- Ties a tilting work table's stand to a concrete floor.
- Datum: the floor point under the table's centre. x runs along the tilt axis, y across it.
- Stand: one iron column, 84 thick along x and 276 wide at its base, centred at x = −396.
- Load: about 370 kg overhangs from the stand to x = 0, or 1,450 N m at the stand's foot. The tilt drive can add 3,040 N m about x, either way.
- Cables: a loop comes down on the +y side to two clamps with M10 studs, at (−225, 170) and (−330, 272). A terminal box stands at (−600, 170), with two M6 screws 110 apart along y.
- Floor anchors: M20. The plate lies flat on the concrete.
- 40 a year.

The column is only 84 thick in the direction of its overhang, so its screws decide the joint. Four M10 at the rear stand 70 from the front edge: 1,450 / (4 × 0.070) = 5.2 kN each. The tilt drive's full torque adds about 3.7 kN at the outermost ones, and the sum is still light for M10. Four more stand in front. They go in from below, so the plate needs a counterbore and not a raised foot. It is 11 deep, leaves 8 of the 19 under the heads and keeps them 1 above the floor.

The plate is 1,000 × 450 in S235, laser-cut. It runs forward to x = 250, so the overhanging weight stands over the plate. Across, it reaches from −150 to 300; the wider side carries the clamps and the terminal box, on tapped holes.

Six 22 mm holes take the anchors. If the tilt drive pulls its full 3,040 N m and I count no weight, three anchors at 405 from the far edge carry 2.5 kN each.

CAD program (build123d, mm):

```python
"""Foot plate. The origin lies on the tilt axis, 550 above the brief's datum: the floor is at z = -550."""

import math
from typing import NamedTuple
from build123d import *

TILT_Z = 550
PITCH = {2.5: 0.45, 3: 0.5, 4: 0.7, 5: 0.8, 6: 1, 8: 1.25, 10: 1.5, 12: 1.75, 16: 2, 20: 1.5, 23: 1, 24: 1.5}  # M20 to M24 are fine threads
CLEARANCE = {2.5: 2.9, 3: 3.4, 4: 4.5, 5: 5.5, 6: 6.6, 8: 9, 10: 11, 12: 13.5, 16: 18}
HEAD = {2.5: (4.5, 2), 3: (5.5, 2.5), 4: (7, 3), 5: (8.5, 4), 6: (10, 5), 8: (13, 6), 10: (16, 8), 12: (18, 10), 16: (24, 14)}  # ISO 4762: head, key
WASHERS = {5: (5.3, 10, 1), 6: (6.4, 12, 1.6), 8: (8.4, 16, 1.6)}  # ISO 7089
FLIP = Rot(180, 0, 0)


def up(z):
    return Pos(0, 0, z)


def grid(dx, dy, at=Location()):
    """Places at the corners of a rectangle."""
    return tuple(at * Pos(i * dx / 2, j * dy / 2) for i, j in ((1, 1), (-1, 1), (-1, -1), (1, -1)))


def sketch(points, plane=Plane.XY):
    """A face from corners (u, v) or (u, v, radius)."""
    face = Face(Wire.make_polygon([(p[0], p[1], 0) for p in points]))
    for u, v, radius in (p for p in points if len(p) == 3):
        face = face.fillet_2d(radius, [min(face.vertices(), key=lambda c: math.hypot(c.X - u, c.Y - v))])
    return plane * (face if face.normal_at().Z > 0 else -face)


def half_section(profile):
    return sketch(profile, Plane.XZ)


def spun(profile, at=Location()):
    """The solid of a profile (radius, z) about z."""
    return at * Solid.revolve(half_section(profile), 360, Axis.Z)


class Drilling(NamedTuple):
    """Equal holes, each along -z of its place. kind: clear, blind, ream, blind ream, tap or blind tap."""
    spots: tuple
    d: float
    depth: float
    kind: str = "clear"

    def at(self, place):
        return self._replace(spots=tuple(place * s for s in self.spots))

    @property
    def drill_d(self):
        return round(self.d - PITCH[self.d] + 0.001, 2 if self.d < 3 else 1) if "tap" in self.kind else self.d

    @property
    def drill_depth(self):
        return self.depth + (2 * PITCH[self.d] if self.kind == "blind tap" else 0)

    def cutters(self):
        r, core, end = self.d / 2, self.drill_d / 2, -self.drill_depth
        floor = [(0, -self.depth)]
        if self.kind == "blind tap":
            floor = [(core, -self.depth), (core, end), (0, end - 0.6 * core)]
        elif "blind" in self.kind:
            floor = [(0, end - 0.6 * r)]
        over = 0 if "blind" in self.kind else 0.3
        tool = spun([(0, 0.3), (r, 0.3), (r, -self.depth - over), *[(u, v - over) for u, v in floor]])
        return [s * tool for s in self.spots]


class Pocket(NamedTuple):
    """A round face or seat, milled down to its place. cored: the hole that is there; island: a spigot that stays."""
    place: Location
    d: float
    deep: float
    cored: float = 0
    lead: float = 0
    island: float = 0

    def at(self, place):
        return self._replace(place=place * self.place)

    def cutters(self):
        r, inner, top = self.d / 2, self.island / 2, self.deep + 0.5
        wall = [(r, self.deep - self.lead), (r + self.lead + 0.5, top)] if self.lead else [(r, top)]
        return [spun([(inner, 0), (r, 0), *wall, (inner, top)], self.place)]


class Bolts(NamedTuple):
    """Socket screws: their heads bear at the spots, and the thread begins a grip further down."""
    spots: tuple
    m: float
    length: float
    grip: float
    washer: float = 0  # its thickness, which is part of the grip

    def at(self, place):
        return self._replace(spots=tuple(place * s for s in self.spots))

    def clear(self, skip=0, depth=None):
        skip += self.washer
        return Drilling(tuple(s * up(-skip) for s in self.spots), CLEARANCE[self.m], depth or self.grip - skip)

    def tapped(self, through=None):
        spots = tuple(s * up(-self.grip) for s in self.spots)
        if through:
            return Drilling(spots, self.m, through, "tap")
        return Drilling(spots, self.m, math.ceil(self.length - self.grip + 1.5 * PITCH[self.m]), "blind tap")

    def sunk(self, deep):
        d = WASHERS[self.m][1] if self.washer else HEAD[self.m][0]
        return [Pocket(s * up(-self.washer), d + (1 if self.m < 8 else 2), deep) for s in self.spots]


def machine(*features):
    """Cuts seats, faces and holes from the piece that is being built."""
    for feature in features:
        add(feature.cutters(), mode=Mode.SUBTRACT)


PLATE = 19.05
ANCHOR_D = 22
CABLE_CLAMP_H = 26
TILT_X = -350
STAND_T = 92
STAND_FLOOR = PLATE - TILT_Z
FOOT_OUTLINE = [(-750, -150, 30), (250, -150, 30), (250, 300, 30), (-750, 300, 30)]
FOOT_ANCHORS = Drilling(tuple(Pos(x, y, STAND_FLOOR) for x in (-700, -490, 200) for y in (-105, 255)), ANCHOR_D, PLATE)
FOOT_CLAMPS = Drilling(tuple(Pos(x, y, STAND_FLOOR) for x, y in ((-225, 170), (-330, 272))), 10, PLATE, "tap")
STAND_BOLTS = Bolts(tuple(s for y in (70, 220) for s in grid(56, y, Pos(TILT_X - STAND_T / 2, 0, STAND_FLOOR - 8) * FLIP)), 10, 25, 8)
FOOT_CUTS = STAND_BOLTS.sunk(PLATE - STAND_BOLTS.grip)
TERMINAL_BOX, TERMINAL_SIZE = Pos(-600, 170, STAND_FLOOR), (120, 90, 70)
TERMINAL_BOLTS = Bolts(tuple(Pos(0, side * (TERMINAL_SIZE[1] / 2 + 10), 5) for side in (1, -1)), 6, 16, 5)
FOOT_HOLES = [FOOT_ANCHORS, FOOT_CLAMPS, STAND_BOLTS.clear(), TERMINAL_BOLTS.at(TERMINAL_BOX).tapped(PLATE)]


def way_on(body, place, *points):
    return [(body, (place * Pos(p)).position) for p in points]


def through(body, clamp, height=CABLE_CLAMP_H, sense=-1):
    return way_on(body, clamp * up(height), (-16 * sense, 0, 0), (16 * sense, 0, 0))


with BuildPart() as plate:
    extrude(sketch(FOOT_OUTLINE, Plane.XY.offset(-TILT_Z)), PLATE)
    machine(*FOOT_HOLES, *FOOT_CUTS)

result = plate.part
```
